Structural arm of an overhead robot: it joins the swing reducer to a vertical slide and houses the lift motor. 300 a year, indoors.

Datum: swing axis; x toward the slide, z up from the underside.

- Reducer output: face at z = 106, 85 mm pilot, twelve M4 on a 77 mm circle, screwed from below. Fixed screw heads pass at z = 117, radius 51.
- Slide: face at x = 123, z = 0 to 128. Six M5 enter it from the arm at y = ±39, z = 6.5, 80 and 122; two 4 mm dowels at y = ±31, z = 108.
- Motor: 60 mm square, x = -28 to 107, axis at z = 42, with a cable box on top that rises to z = 80; enters from the front, with cables above it.
- Stop screw: M6 at x = 66, seat at z = 119.
- Openings for a connector panel at y = -45, valve wiring at the rear, and service from below.
- Sides: two M5 at x = 0, y = -54 for an air bracket; two M5 at x = 0, y = 54 and two M4 at x = 85, y = 45 for the user; all at z = 24 and 59.5.
- Under the reducer's seat: an M4 earth screw at x = 38.5, y = 0, and an M3 for a cable stay at x = -1, y = 38.5 and at x = 1, y = -38.5.
- Load: 175 N downward at x = 300.

The load puts 175 x 0.177 = 31 N m on the slide's face, and the motor must lie inside. A hollow box does both jobs. I cast it in A356, as 300 a year pays for a pattern but not for a die, and milling this hollow from solid would waste most of the block.

The round end is 108 mm across and 116 mm high, 1 mm below the passing screw heads. The nose is 90 mm wide, with walls of about 5 mm. One core leaves through the open underside, which later admits hands and keys.

An 8 mm deck takes the reducer's screws, with a 66 mm hole for the lines. The motor enters through a 63 mm square tunnel, and its cable box through a 54 mm wide neck above.

Pockets in the nose's sides let an angled key reach the slide's screws. One dowel has a round hole and the other a slot, which takes up pitch error. A rib ties the stop's boss to the front flange. Six sides are milled, then the casting is painted, with the milled seats, bores, threads and the earth screw's face masked.

CAD program (FreeCAD, mm):

```python
"""Arm."""

import math
import FreeCAD as App
import Part
from FreeCAD import Vector

DRAFT, STOCK = 1.2, 2.5  # of the sand castings
LEAD_IN = 0.4
SLIP = 0.03
DOWEL_SLOT = 5.5  # the second dowel of a pair enters a slot of this length, which takes up the error of their pitch
PITCH = {2.5: 0.45, 3: 0.5, 4: 0.7, 5: 0.8, 6: 1, 8: 1.25}
CLEARANCE = {2.5: 2.9, 3: 3.4, 4: 4.5, 5: 5.5, 6: 6.6, 8: 9}
LARGE_FRAME = 60
LUG_R = 8
STOP_R = 66
GEAR_Z = 106
OUTPUT_R = 42.5
OUTPUT_SCREW_R = 38.5
ARM_R, ARM_H, ARM_REAR_R, PAD_X = 54, 116, 47, 19
NOSE_Y, NOSE_H, NOSE_X, FRONT_X, FRONT_H = 45, 100, 116, 123, 128
WALL, RIM_H, CEILING_Z, DECK_Z, DECK_HOLE_R = 5, 8, 95.5, 98, 33
BOSS_Z, RIB_Y = 119, 4
EARTH_AT, STAY_AT = (OUTPUT_SCREW_R, 0), (-1, OUTPUT_SCREW_R)  # under the deck
POCKET_X, POCKET_Y, POCKET_H, SCOOP_Z = 86, 33, 18, 12.5
FRONT_SCREW_Y, FRONT_SCREW_Z, FRONT_SEAT_X = 39, (6.5, 80, 122), 117.3
FRONT_DOWELS = [(-31, 108), (31, 108)]
USER_HOLE_X, USER_HOLE_Z = 85, (24, 59.5)
COVER_SCREWS = [(x, side * y) for x, y in ((-41, 31), (46, 40), (119, 32)) for side in (-1, 1)]
PANEL_X, PANEL_Z, PANEL_EDGE = (58, 114), (26, 68), 5
REAR_SCREW_Z = (23, 88)
REAR_WINDOW = (17, 27, 83.5)
PINION_Z = 42
WAYS = {"+X": (1, 0, 0), "-X": (-1, 0, 0), "+Y": (0, 1, 0), "-Y": (0, -1, 0), "+Z": (0, 0, 1), "-Z": (0, 0, -1)}


def on(face, at):
    """A place whose z points out of a face."""
    return App.Placement(Vector(*at), App.Rotation(Vector(0, 0, 1), Vector(*WAYS[face])))


def ring_of(radius, count, z, start=0):
    return [(radius * math.cos(a), radius * math.sin(a), z) for a in (math.radians(start + 360 * k / count) for k in range(count))]


def point(axis, at, p):
    """A flat point put on the plane across an axis, as (y, z), (x, z) or (x, y)."""
    return Vector(*{"X": (at, p.x, p.y), "Y": (p.x, at, p.y), "Z": (p.x, p.y, at)}[axis])


def corners(points, inset=0):
    """Start, middle, end and centre of the rounding at each corner (u, v) or (u, v, radius).

    An inset moves the sides of a counter-clockwise outline inward. A sharp corner has no middle.
    """
    found = []
    for k, (u, v, *radius) in enumerate(points):
        corner = Vector(u, v, 0)
        before, after = points[k - 1], points[(k + 1) % len(points)]
        a = (corner - Vector(before[0], before[1], 0)).normalize()
        b = (Vector(after[0], after[1], 0) - corner).normalize()
        turn, spread = a.cross(b).z, 1 + a.dot(b)
        hand = 1 if turn > 0 else -1
        inward = Vector(-a.y, a.x, 0)
        corner = corner + (inward + Vector(-b.y, b.x, 0)) * (inset / spread)
        if radius and radius[0]:
            r = radius[0] - hand * inset
            reach = r * abs(turn) / spread
            start, end = corner - a * reach, corner + b * reach
            centre = start + inward * (hand * r)
            middle = centre + (corner - centre).normalize() * r
            found.append((start, middle, end, centre))
        else:
            found.append((corner, None, corner, corner))
    return found


def border(turns, axis, at):
    """The wire through a list of corners."""
    edges = []
    for k, (start, middle, end, _) in enumerate(turns):
        edges.append(Part.LineSegment(point(axis, at, turns[k - 1][2]), point(axis, at, start)).toShape())
        if middle is not None:
            edges.append(Part.Arc(point(axis, at, start), point(axis, at, middle), point(axis, at, end)).toShape())
    return Part.Wire(edges)


def outline(points, axis="Z", at=0):
    """A face through corners (u, v) or (u, v, radius)."""
    return Part.Face(border(corners(points), axis, at))


def frame(u0, u1, v0, v1, radius=0):
    return [(u0, v0, radius), (u1, v0, radius), (u1, v1, radius), (u0, v1, radius)]


def prism(points, axis, start, end):
    """An outline extruded along an axis; its corners are (y, z), (x, z) or (x, y)."""
    return outline(points, axis, start).extrude(point(axis, end - start, Vector(0, 0, 0)))


def drafted(points, half):
    """An outline (x, z) on the parting plane y = 0, extruded both ways with draft."""
    parting = corners(points)
    tip = corners(points, half * math.tan(math.radians(DRAFT)))
    faces = []
    for y in (-half, half):
        faces.append(Part.Face(border(tip, "Y", y)))
        for k, (start, middle, end, centre) in enumerate(parting):
            p0, p1 = point("Y", 0, parting[k - 1][2]), point("Y", 0, start)
            q0, q1 = point("Y", y, tip[k - 1][2]), point("Y", y, tip[k][0])
            faces.append(Part.Face(Part.makePolygon([p0, p1, q1, q0, p0])))
            if middle is not None:
                c = point("Y", 0, centre)
                a, b = p1 - c, point("Y", 0, end) - c
                faces.append(Part.LineSegment(p1, q1).toShape().revolve(c, a.cross(b), math.degrees(a.getAngle(b))))
    return Part.makeSolid(Part.Shell(faces))


def turned(points):
    """A section (r, z) revolved about z."""
    return outline(points, "Y").revolve(Vector(0, 0, 0), Vector(0, 0, 1), 360)


def block(x0, x1, y0, y1, z0, z1):
    return Part.makeBox(x1 - x0, y1 - y0, z1 - z0, Vector(x0, y0, z0))


def bored(section, face, places):
    """Tools with a section (r, z) that go into a face at the places."""
    tool = turned(section)
    return [tool.transformed(on(face, p).toMatrix()) for p in places]


def drill_end(core, depth, deep):
    """The end of the drill that goes before a tap or reamer."""
    return [(core, -depth), (core, -deep), (0, -deep - core * math.tan(math.radians(20)))]


def drilled(d, depth, face, places):
    return bored([(0, 0), (d / 2, 0), (d / 2, -depth), (0, -depth)], face, places)


def tapped(size, depth, face, places, through=False):
    if through:
        return drilled(size, depth, face, places)
    r, pitch = size / 2, PITCH[size]
    return bored([(0, 0), (r, 0), (r, -depth), *drill_end((size - pitch) / 2, depth, depth + 1.5 * pitch)], face, places)


def reamed(d, depth, face, places):
    r, core = d / 2, round(d - 0.2, 1) / 2
    return bored([(0, 0), (r + 0.3, 0), (r, -0.3), (r, -depth), *drill_end(core, depth, depth + 0.6)], face, places)


def dowel_slot(at):
    """Corners (y, z) of the slot for the second 4 mm dowel of a pair."""
    _, y, z = at
    return frame(y - DOWEL_SLOT / 2, y + DOWEL_SLOT / 2, z - (4 + SLIP) / 2, z + (4 + SLIP) / 2, 2)


def along(edge, t):
    return edge.valueAt(edge.FirstParameter + t * (edge.LastParameter - edge.FirstParameter))


def edges_where(part, test):
    """Edges whose ends and middle all pass a test of (x, y, z)."""
    return [e for e in part.Edges if all(test(p.x, p.y, p.z) for p in (along(e, t) for t in (0, 0.5, 1)))]


def edges_between(joined, one, other):
    """The edges of a union along which its two solids meet."""
    found = []
    for edge in joined.Edges:
        if not edge.Degenerated:
            middle = Part.Vertex(along(edge, 0.5))
            if one.distToShape(middle)[0] < 0.01 and other.distToShape(middle)[0] < 0.01:
                found.append(edge)
    return found


def uprights(part):
    return [e for e in part.Edges if e.BoundBox.ZLength > 1]


def near(a, b, within=0.01):
    return abs(a - b) < within


OUTPUT_SCREWS = ring_of(OUTPUT_SCREW_R, 12, GEAR_Z, 15)
FRONT_SCREWS = [(FRONT_X, side * FRONT_SCREW_Y, z) for side in (-1, 1) for z in FRONT_SCREW_Z]
PANEL_SCREWS = [(x, -NOSE_Y, z) for x in (PANEL_X[0] + PANEL_EDGE, PANEL_X[1] - PANEL_EDGE) for z in (PANEL_Z[0] + PANEL_EDGE, PANEL_Z[1] - PANEL_EDGE)]
AIR_SCREWS = [(0, -ARM_R, z) for z in USER_HOLE_Z]
REAR_SCREWS = [(-ARM_R, 0, z) for z in REAR_SCREW_Z]
PANEL_WINDOW = frame(PANEL_X[0] + 9.5, PANEL_X[1] - 5, PANEL_Z[0] + 7.5, PANEL_Z[1] - 7.5, 5)
REAR_OPENING = frame(-REAR_WINDOW[0], REAR_WINDOW[0], *REAR_WINDOW[1:], 5)
SEAT_RELIEFS = [frame(FRONT_SEAT_X - 6, FRONT_SEAT_X, z - below, z + above, 2.5) for z, below, above in zip(FRONT_SCREW_Z, (12, 7, 7), (7.5, 7, 12))]
SEAT_Y = POCKET_Y + 1.2
BASE_DOWELS, BASE_DOWEL_DEPTH = [(FRONT_X, y, z) for y, z in FRONT_DOWELS], 5.5
STAY_SCREWS = [(side * STAY_AT[0], side * STAY_AT[1], GEAR_Z) for side in (1, -1)]
ARM_HOLES = [
    *drilled(CLEARANCE[4], GEAR_Z - DECK_Z, "+Z", OUTPUT_SCREWS),
    *tapped(4, GEAR_Z - DECK_Z, "+Z", [(*EARTH_AT, GEAR_Z)], through=True),
    *tapped(3, GEAR_Z - DECK_Z, "+Z", STAY_SCREWS, through=True),
    *tapped(6, 11.5, "+Z", [(STOP_R, 0, BOSS_Z)]),
    *tapped(3, 6, "-Z", [(x, y, 0) for x, y in COVER_SCREWS]),
    *drilled(CLEARANCE[5], FRONT_X - FRONT_SEAT_X, "+X", FRONT_SCREWS),
    *reamed(4 + SLIP, BASE_DOWEL_DEPTH, "+X", BASE_DOWELS[1:]),
    *tapped(5, 9, "-Y", AIR_SCREWS, through=True),
    *tapped(3, 8, "-Y", PANEL_SCREWS, through=True),
    *tapped(5, 9, "+Y", [(0, ARM_R, z) for z in USER_HOLE_Z], through=True),
    *tapped(4, 6, "+Y", [(USER_HOLE_X, NOSE_Y, z) for z in USER_HOLE_Z], through=True),
    *tapped(3, 6, "-X", REAR_SCREWS, through=True),
]


def arm_barrel(z0, z1):
    """The arm's round end, with a flat pad on each side."""
    blend = PAD_X + 7
    side = math.sqrt(ARM_R**2 - blend**2)
    corner_points = [(blend, side), (PAD_X, ARM_R), (-ARM_R, ARM_R), (-ARM_R, -ARM_R), (PAD_X, -ARM_R), (blend, -side)]
    sides = Part.makePolygon([Vector(x, y, z0) for x, y in corner_points])
    nose_arc = Part.Arc(Vector(blend, -side, z0), Vector(ARM_R, 0, z0), Vector(blend, side, z0)).toShape()
    barrel = Part.Face(Part.Wire(sides.Edges + [nose_arc])).extrude(Vector(0, 0, z1 - z0))
    barrel = barrel.makeFillet(ARM_REAR_R, [e for e in uprights(barrel) if near(e.CenterOfMass.x, -ARM_R)])
    return barrel.makeFillet(5, [e for e in uprights(barrel) if PAD_X - 1 < e.CenterOfMass.x < blend + 1])


def key_pocket(z0, z1):
    """A pocket in the arm's side that lets a key reach a screw of the slide."""
    out = NOSE_Y + 11
    section = [(POCKET_Y, z0 + 0.8, 7), (out, z0 - 0.8), (out, z1 + 0.8), (POCKET_Y, z1 - 0.8, 7)]
    pocket = outline(section, "X", POCKET_X).revolve(Vector(POCKET_X, out, 0), Vector(0, 0, -1), 90)
    pocket = pocket.fuse(prism(section, "X", POCKET_X, NOSE_X + 1))
    return pocket.common(prism([(0, 0), (NOSE_X - 1.2, 0), (NOSE_X + 0.4, out + 5), (0, out + 5)], "Z", z0 - 5, z1 + 5))


def arm_skin():
    """The outside as cast, parted at y = 0, with its base cut flat."""
    low, lean, front = -STOCK - 0.6, NOSE_Y * math.tan(math.radians(DRAFT)), FRONT_X + STOCK + 0.5
    flange = NOSE_X - lean

    nose = drafted([(0, low - 3), (front + 6, low - 3), (front + 6, FRONT_H + lean), (flange, FRONT_H + lean, 3.5), (flange, NOSE_H + lean, 18), (0, NOSE_H + lean)], NOSE_Y)
    nose = nose.makeFillet(2.2, edges_where(nose, lambda x, y, z: near(abs(y), NOSE_Y) and z > NOSE_H - 1))

    rib = drafted([(ARM_R - 8, NOSE_H - 6), (NOSE_X + 3, NOSE_H - 6), (NOSE_X + 3, FRONT_H - 5.5), (STOP_R, ARM_H - 2), (ARM_R - 8, ARM_H - 2)], RIB_Y)
    rib = rib.makeFillet(2.5, edges_where(rib, lambda x, y, z: near(abs(y), RIB_Y) and z > ARM_H - 3))

    # takes the stop screw
    boss = turned([(0, NOSE_H - 2), (LUG_R + 3.5, NOSE_H - 2), (LUG_R + 3.5, NOSE_H + 0.4), (LUG_R, NOSE_H + 0.4, 3), (LUG_R, BOSS_Z + STOCK, 1.5), (0, BOSS_Z + STOCK)])
    boss = boss.translated(Vector(STOP_R, 0, 0))
    boss = boss.fuse(block(ARM_R - 6, STOP_R, 1 - LUG_R, LUG_R - 1, NOSE_H - 2, ARM_H - 1))

    skin = arm_barrel(low, ARM_H + 10).fuse(nose)
    skin = skin.cut(block(-60, 140, -60, 60, -10, 0))
    root = edges_where(skin, lambda x, y, z: near(math.hypot(x, y), ARM_R, 0.02) and x > PAD_X and z < NOSE_H + 2)
    skin = skin.makeFillet(4, [e for e in root if e.BoundBox.ZMax > 1])
    ribbed = skin.fuse(rib)
    skin = ribbed.makeFillet(2.5, edges_between(ribbed, skin, rib))
    skin = skin.fuse(boss)
    for pocket in (key_pocket(FRONT_SCREW_Z[1] - POCKET_H / 2, FRONT_SCREW_Z[1] + POCKET_H / 2), key_pocket(-14, SCOOP_Z)):
        skin = skin.cut(pocket).cut(pocket.mirror(Vector(0, 0, 0), Vector(0, 1, 0)))
    return skin


def arm_room():
    """What the core leaves hollow."""
    inner, tunnel, neck, step = ARM_R - WALL, LARGE_FRAME / 2 + 1.5, POCKET_Y - WALL - 1, PANEL_X[0]
    flat, side = inner - 3, NOSE_Y - WALL
    x0, x1 = math.sqrt(inner**2 - flat**2), math.sqrt(inner**2 - side**2)
    xm = (x0 + x1) / 2
    ym = math.sqrt(inner**2 - xm**2)

    def at(x, y):
        return Vector(x, y, RIM_H)

    plan = Part.Wire([
        Part.Arc(at(-x0, flat), at(-inner, 0), at(-x0, -flat)).toShape(),
        Part.LineSegment(at(-x0, -flat), at(x0, -flat)).toShape(),
        Part.Arc(at(x0, -flat), at(xm, -ym), at(x1, -side)).toShape(),
        Part.LineSegment(at(x1, -side), at(step, -side)).toShape(),
        Part.LineSegment(at(step, -side), at(step, side)).toShape(),
        Part.LineSegment(at(step, side), at(x1, side)).toShape(),
        Part.Arc(at(x1, side), at(xm, ym), at(x0, flat)).toShape(),
        Part.LineSegment(at(x0, flat), at(-x0, flat)).toShape(),
    ])
    barrel = Part.Face(plan).extrude(Vector(0, 0, CEILING_Z - RIM_H))
    barrel = barrel.makeFillet(6, uprights(barrel))
    barrel = barrel.makeFillet(3, [e for e in barrel.Edges if e.BoundBox.ZLength < 1])

    flanks = block(step - 10, NOSE_X - 2, -side, side, SCOOP_Z + WALL + 1, FRONT_SCREW_Z[1] - POCKET_H / 2 - WALL)
    flanks = flanks.makeFillet(4, flanks.Edges)

    room = barrel.fuse(flanks)
    room = room.fuse(prism(frame(-tunnel, tunnel, PINION_Z - tunnel, PINION_Z + tunnel, 7), "X", step - 10, FRONT_X + 8))
    room = room.fuse(prism(frame(-neck, neck, PINION_Z, CEILING_Z, 5), "X", step - 10, FRONT_X + 8)).removeSplitter()
    room = room.fuse(Part.makeCylinder(inner - WALL, RIM_H + 12, Vector(0, 0, -10)))
    room = room.fuse(prism(frame(0, step - 6, -NOSE_Y + 2 * WALL, NOSE_Y - 2 * WALL, 5), "Z", -10, RIM_H + 2))
    room = room.fuse(prism(frame(0, NOSE_X - 6, -neck, neck, 5), "Z", -10, PINION_Z))
    return room.removeSplitter()


arm = arm_skin().cut(arm_room())
arm = arm.cut(block(FRONT_X, 140, -60, 60, -10, 140))
arm = arm.cut(Part.makeCylinder(ARM_R + 5, 20, Vector(0, 0, ARM_H)).cut(block(STOP_R, 140, -60, 60, ARM_H, 140)))
arm = arm.cut(block(0, STOP_R + LUG_R + 0.5, -12, 12, BOSS_Z, BOSS_Z + 5))
arm = arm.cut(turned([(0, CEILING_Z - 1), (OUTPUT_SCREW_R + 5, CEILING_Z - 1), (OUTPUT_SCREW_R + 5, DECK_Z), (DECK_HOLE_R, DECK_Z), (DECK_HOLE_R, GEAR_Z), (OUTPUT_R, GEAR_Z), (OUTPUT_R, ARM_H - LEAD_IN), (OUTPUT_R + LEAD_IN, ARM_H), (0, ARM_H)]))
arm = arm.cut(prism(PANEL_WINDOW, "Y", -NOSE_Y - 1, -NOSE_Y + WALL + 1))
arm = arm.cut(prism(REAR_OPENING, "X", -ARM_R - 1, -ARM_R + 10))
for relief in SEAT_RELIEFS:
    arm = arm.cut(prism(relief, "Y", SEAT_Y, NOSE_Y + 1))
    arm = arm.cut(prism(relief, "Y", -NOSE_Y - 1, -SEAT_Y))
arm = arm.cut(prism(dowel_slot(BASE_DOWELS[0]), "X", FRONT_X - BASE_DOWEL_DEPTH, FRONT_X))
for hole in ARM_HOLES:
    arm = arm.cut(hole)

result = arm.removeSplitter()
Part.show(result)
```
